Two flat solenoids lie one above the other in a ball-kicking robot. This plate closes their rear ends and should help their magnetic field into the plungers. Datum is the centre of its foot, on the robot's base.

The coil formers have rear spigots 27 × 6 mm and 7.5 mm long, centred 4 and 17.2 mm up; the plungers pass through them. M4 screws come up through the base at x ±20.5. A battery deck lies on top, 24 mm up, held by M3 studs at x ±16.6. Rubber buffers 44 mm wide are glued to the rear face. If a kick misses the ball, a plunger brings 4 J into them and squeezes them 7 mm.

Stay within 50 mm of width. Indoor use, six a year.

The field asks for iron, so this is zinc-plated S235 steel, laser-cut and then drilled and tapped in its edges. It is 49 mm wide, which backs the whole buffer.

A missed kick means 4 J over 7 mm, about 570 N on average. At the upper plunger, 17.2 mm up, that tips the plate with 9.8 N m. An 8 mm thickness puts the screws 4 mm from the tipping edge, so each M4 sees about 1.2 kN on average, and at least twice that at the peak, without help from the coils or the deck. The same thickness leaves 2 mm of steel on each side of the M4 threads and covers the full spigot.

The windows leave 0.25 mm round the spigots. The lower one is open at the foot, because only 0.75 mm would remain under that window. A 6.7 mm web separates the two.

CAD program (OpenSCAD, mm):

```openscad
// Rear coil plate. The origin is at the middle of the foot's rear edge; y is up, and z runs forward through the thickness.

$fn = 96;
eps = 0.01;

CLEARANCE = 3;
BASE_T = 4;
BASE_TOP = CLEARANCE + BASE_T;
WELL_FLOOR = 1.2;
PLUNGER_W = 25;
PLUNGER_T = 4;
FORMER_PLAY = 0.2;
FORMER_WALL = 0.8;
WINDING_T = 3.4;  // five layers of 0.65 over the enamel, and the tape
BORE_W = PLUNGER_W + 2 * FORMER_PLAY;
BORE_H = PLUNGER_T + 2 * FORMER_PLAY;
TUBE_W = BORE_W + 2 * FORMER_WALL;
TUBE_H = BORE_H + 2 * FORMER_WALL;
COIL_H = TUBE_H + 2 * WINDING_T;
COIL_PAD_T = 0.4;
CHIP_Z = CLEARANCE + WELL_FLOOR + COIL_PAD_T + COIL_H / 2;
KICK_Z = CHIP_Z + COIL_H + COIL_PAD_T;
REAR_YOKE_T = 8;
YOKE_HALF = 24.5;
YOKE_SCREW_X = 20.5;
YOKE_PLAY = 0.25;
YOKE_TOP = KICK_Z + COIL_H / 2 + COIL_PAD_T;
PILLAR_X = 16.6;
YOKE_H = YOKE_TOP - BASE_TOP;
CORNER_R = 1;

// A blind tapped hole from the origin up along z; the core runs two pitches past the thread.
module tapped(m, core, pitch, length) {
    translate([0, 0, -eps]) {
        cylinder(d = core, h = length + 2 * pitch + eps);
        cylinder(d = m, h = length + eps);
    }
}

module yoke_outline() {
    difference() {
        hull() {
            translate([-YOKE_HALF, 0])
                square([2 * YOKE_HALF, YOKE_H - CORNER_R]);
            for (s = [1, -1])
                translate([s * (YOKE_HALF - CORNER_R), YOKE_H - CORNER_R])
                    circle(CORNER_R);
        }
        for (w = [[CHIP_Z, 2], [KICK_Z, YOKE_PLAY]])
            translate([-TUBE_W / 2 - YOKE_PLAY, w[0] - BASE_TOP - TUBE_H / 2 - w[1]])
                square([TUBE_W + 2 * YOKE_PLAY, TUBE_H + YOKE_PLAY + w[1]]);
    }
}

difference() {
    linear_extrude(REAR_YOKE_T) yoke_outline();

    for (s = [1, -1]) {
        // M4 yoke screws, from the feet up
        translate([s * YOKE_SCREW_X, 0, REAR_YOKE_T / 2])
            rotate([-90, 0, 0])
                tapped(m = 4, core = 3.3, pitch = 0.7, length = 9.5);

        // M3 pillar screws, from the top down
        translate([s * PILLAR_X, YOKE_H, REAR_YOKE_T / 2])
            rotate([90, 0, 0])
                tapped(m = 3, core = 2.5, pitch = 0.5, length = 6);
    }
}
```
